Under the output wheel of a servo, a hardened 2.99 mm journal needs a bearing that takes 305 N sideways at stall, while it swings 60 degrees each way at up to 666 degrees a second. The housing is aluminium, with a 4 mm bore 1.7 mm deep; a sensor lies directly beneath, so nothing may stick out below. The wheel's underside must be carried 0.3 mm above the housing's upper face, and the journal's cylindrical part reaches 1.6 mm below that underside. A fixed stop stands on the housing 2.4 mm from the axis. Grease is applied at assembly, and 5,000 are needed each year.

A ball bearing small enough for a 3 mm shaft here would carry only a fraction of 305 N, so this is a plain bush. It is solid phosphor bronze, turned and reamed in one chucking so that bore and outside are concentric.

The bush is 2 mm long: 1.7 in the housing and a 0.3 mm flange that carries the wheel. The flange also stops the bush at its depth when it is pressed in, flush with the underside. It is 4.6 mm across, which passes the stop with 0.1 mm to spare.

A 0.2 mm chamfer at the top of the 3 mm bore leads the journal in and leaves 1.4 mm of contact. The pressure at stall is 305 / (3 x 1.4) = 73 MPa, high but reached only at slow speed or standstill.

The outside is 4.02 mm, for 0.02 mm of press, with a chamfered lower edge to start it straight.

The model, in CadQuery:

```python
"""Output bush."""

import cadquery as cq

THIN_LEAD_IN = 0.2
STAGE_Z = 21.7  # the fifth stage
WELL_FLOOR_Z = 21.4  # under the fifth stage
FOOT_BORE, FOOT_D, FOOT_L, FOOT_FLANGE_D, FOOT_PRESS = 3, 4, 2, 4.6, 0.02  # pressed in on a mandrel that sizes its bore
FOOT_FLANGE_T = STAGE_Z - WELL_FLOOR_Z


def bush_profile():
    """Outside (radius, z) of the output's bush; the wheel's hub runs on its flange."""
    r, under_flange = (FOOT_D + FOOT_PRESS) / 2, FOOT_L - FOOT_FLANGE_T
    return [(r - THIN_LEAD_IN, 0), (r, THIN_LEAD_IN), (r, under_flange), (FOOT_FLANGE_D / 2, under_flange), (FOOT_FLANGE_D / 2, FOOT_L)]


result = (
    cq.Workplane("XZ")
    .polyline([(0, 0), *bush_profile(), (0, FOOT_L)])
    .close()
    .revolve(360, (0, 0, 0), (0, 1, 0))
    .faces(">Z")
    .workplane(origin=(0, 0, FOOT_L))
    .hole(FOOT_BORE)
    .faces(">Z")
    .edges(cq.selectors.RadiusNthSelector(0))
    .chamfer(THIN_LEAD_IN)
)
```
